- Keeps water out of a 16 A outlet while its hinged lid is locked shut.
- All diameters are about the outlet's axis.
- Lid side: a flat ring-shaped face, 38 to 57.6 mm in diameter. The seal stays on the lid when it swings open through 100°.
- Housing side: a narrow flat land, 52.6 to 54.6 mm in diameter, bevelled outside.
- With the lid locked, 1.7 mm remains between the two faces. A hand-turned bayonet ring supplies the closing force, so this must stay low.
- Inside the land lies the flat brim of the contact carrier, 45 to 52.2 mm in diameter and 0.5 mm deeper, so 2.2 mm remains there.
- Water stands up to 0.34 m above the outlet's centre; rain, mud, −20 to +40 °C in air.
- The lid is opened and shut at every use.
- Six outlets per board and 2,000 boards a year: 12,000 pieces.

Turning the ring by hand must be enough to close the joint, so the seal is soft: closed-cell EPDM foam, 2.5 mm thick. Locking squeezes it to 1.7 mm, or by 32%. The land is only 1 mm wide, which concentrates the sealing force in a thin line. Inside it the foam also touches the carrier's brim, where it is squeezed to 2.2 mm, or by 12%, over a band 3.6 mm wide; this adds to the closing force. Even 0.1 N/mm² over the whole ring, more than so soft a foam needs, would come to only 0.1 × 1,100 = 110 N, which a hand can supply through the bayonet.

The ring measures 43 mm inside and 57 mm outside. It reaches 1.2 mm beyond the land on the outside and 4.8 mm on the inside, so the land still meets foam if the lid closes slightly off centre. The 7 mm width also gives π × (28.5² − 21.5²) = 1,100 mm² for the adhesive that holds it to the lid, and it stays within the lid's flat face.

A plain flat ring can be die cut from self-adhesive sheet, with no mould.

CAD program (build123d, mm):

```python
"""Lid seal 16A 3P."""

from dataclasses import dataclass
from math import cos, radians, sin
from build123d import *

SEAL_T, SEAL_SEAT = 2.5, 1.7  # the foam's thickness, free and under the locked lid
CARRIER_SUNK = 0.5
PILOT_WELL = (7, 32)  # room for the 6 mm pilot pin of a 63 A plug (IEC 60309-2)
SHROUD_PLAY = 0.4
INSERT_PLAY = 0.8
LID_T = 2.5
LID_SEAL_W = 7
HINGE_OUT = 8.5
HINGE_BACK = 22


@dataclass(frozen=True)
class Contact:
    """Sizes that go with a rated current."""
    amps: int
    pin: float
    length: float
    terminal: float
    collar: float
    bore: float
    tail: float
    screw: int
    screw_l: int
    screws_at: tuple
    section: float

    @property
    def bore_l(self):
        return self.screws_at[-1] + self.screw / 2 + 5

    def pin_d(self, earth):
        return self.pin + 2 * earth


@dataclass(frozen=True)
class Connector:
    """One size of outlet or inlet; shroud, pin circle and key to IEC 60309-2."""
    contact: Contact
    poles: int
    shroud: float
    shroud_in: float
    circle: float
    flange: tuple
    holes: tuple
    screw: int
    barrel: float
    mouth: float
    boss: float
    cutout: float
    post: float = 7
    post_at: float = 0
    turn: float = 26
    pilot_well: bool = False

    @property
    def name(self):
        return f"{self.contact.amps}A {self.poles}P"

    @property
    def angles(self):
        """Earth at six o'clock, then the phases and neutral, clockwise."""
        return [-90 - k * 360 / self.poles for k in range(self.poles)]

    @property
    def pins(self):
        return [polar(self.circle / 2, a) for a in self.angles]

    @property
    def posts(self):
        """Screws that close the connector: one between each two contacts, or one in the middle."""
        return [polar(self.post_at, a + 180) for a in self.angles] if self.post_at else [(0, 0)]

    @property
    def fixings(self):
        return [(i * self.holes[0] / 2, j * self.holes[1] / 2) for i in (-1, 1) for j in (-1, 1)]

    @property
    def hinge(self):
        return self.barrel + HINGE_OUT, self.mouth - HINGE_BACK

    @property
    def face(self):
        return self.mouth - CARRIER_SUNK

    @property
    def screw_seat(self):
        """The carrier's screws lie flush in its face, or in the floor of the pilot pin's well."""
        return self.face - PILOT_WELL[1] * self.pilot_well

    @property
    def groove(self):
        """Inner and outer radius of the groove for the plug's shroud, at its floor."""
        return self.shroud_in / 2 - INSERT_PLAY, self.shroud / 2 + SHROUD_PLAY

    @property
    def plate(self):
        """Underside and top of the shut lid's plate."""
        return self.mouth + SEAL_SEAT, self.mouth + SEAL_SEAT + LID_T


A16 = Contact(16, pin=5, length=37, terminal=8.5, collar=10, bore=3.5, tail=20, screw=4, screw_l=5, screws_at=(6,), section=2.5)
CEE16 = Connector(A16, 3, 43.5, 37.9, 17.5, flange=(75, 75), holes=(60, 60), screw=4, barrel=28.5, mouth=48, boss=43, cutout=44, post=6, post_at=12.5, turn=40)


def polar(r, angle):
    return r * cos(radians(angle)), r * sin(radians(angle))


def washer(bore, outside, thick):
    with BuildPart() as part:
        with BuildSketch():
            Circle(outside / 2)
            Circle(bore / 2, mode=Mode.SUBTRACT)
        extrude(amount=thick)
    return part.part


c = CEE16

result = washer(2 * (c.barrel - LID_SEAL_W), 2 * c.barrel, SEAL_T)
```
